Please design the planet wheel for the slow stage of a two-stage gearbox inside a motorized conveyor roller. Three of them run between a sun of 20 teeth and a fixed ring of 58, module 0.55, pressure angle 25°. Each mesh should have 0.08 mm of backlash, half of it from the planet.

Each wheel turns on a hardened pin, 4.008 mm across, at 10.725 mm from the gearbox axis. Endwise it lies between a steel thrust washer, taken as zero, and the output carrier's face at 10.3 mm. The pin stands out of that carrier and ends at 0.8 mm.

The sun turns at about 770 rpm and carries up to 0.94 N m, shared by three wheels, in either direction. Grease is filled once for life. At three a roller, the yearly need is 300,000.

Tooth load settles the material. The sun's pitch radius is 5.5 mm, so each mesh carries 940 / (3 × 5.5) = 57 N. On teeth of module 0.55 and 10 mm width, with a form factor of about 0.35, that bends the root at 57 / (10 × 0.55 × 0.35) = 30 MPa. Acetal would have little left for years of starts; hardened sintered steel has plenty.

The count follows from the neighbours: (58 - 20) / 2 = 19 teeth. They are straight, so the wheel can be pressed to shape in one stroke and needs no gear cutting. Each tooth is 0.04 mm thinner than nominal, the planet's half of the backlash.

The width of 10 mm uses the gap and leaves 0.3 mm of end play. The bore is honed to 4.05 mm, about 0.04 mm over the pin, for a film of grease. The pin takes both meshes, 114 N, or 114 / (4 × 9.35) = 3 MPa. Between bore and tooth roots 2.5 mm of steel remains.

CAD program (FreeCAD, mm):

```python
"""Second planet."""

import FreeCAD as App
import Part
from FreeCAD import Vector
from math import acos, cos, pi, radians, sin, tan

SLIP = 0.05
PIN_D = 4
MODULE = 0.55
PRESSURE_ANGLE = 25
PLANET = 19
BACKLASH = 0.08
SECOND_W = 10


def polar(radius, angle):
    return Vector(radius * cos(angle), radius * sin(angle), 0)


def spline(points):
    curve = Part.BSplineCurve()
    curve.interpolate(points)
    return curve.toShape()


def involute(module, teeth, root, tip, thicker):
    """Teeth between two radii, the first on +x."""
    pitch, pressure = module * teeth / 2, radians(PRESSURE_ANGLE)
    foot = root + module / 5
    flank = []
    for radius in (foot + (tip - foot) * step / 5 for step in range(6)):
        roll = acos(min(1, pitch * cos(pressure) / radius))
        flank.append((radius, (pi * module / 2 + thicker) / (2 * pitch) + tan(pressure) - pressure - tan(roll) + roll))
    rise = [polar(radius, -half) for radius, half in flank]
    fall = [polar(radius, half) for radius, half in reversed(flank)]
    tooth = [
        spline(rise),
        Part.Arc(rise[-1], Vector(tip, 0, 0), fall[0]).toShape(),
        spline(fall),
        Part.Arc(fall[-1], polar(root, pi / teeth), polar(foot, 2 * pi / teeth - flank[0][1])).toShape(),
    ]
    outline = [edge.rotated(Vector(0, 0, 0), Vector(0, 0, 1), 360 * i / teeth) for i in range(teeth) for edge in tooth]
    return Part.Face(Part.Wire(outline))


def gear(teeth):
    return involute(MODULE, teeth, MODULE * (teeth / 2 - 1.25), MODULE * (teeth / 2 + 1), -BACKLASH / 2)


width = SECOND_W
bore = PIN_D + SLIP

wheel = gear(PLANET).extrude(Vector(0, 0, width))
wheel = wheel.cut(Part.makeCylinder(bore / 2, width + 2, Vector(0, 0, -1)))

result = wheel
Part.show(result)
```
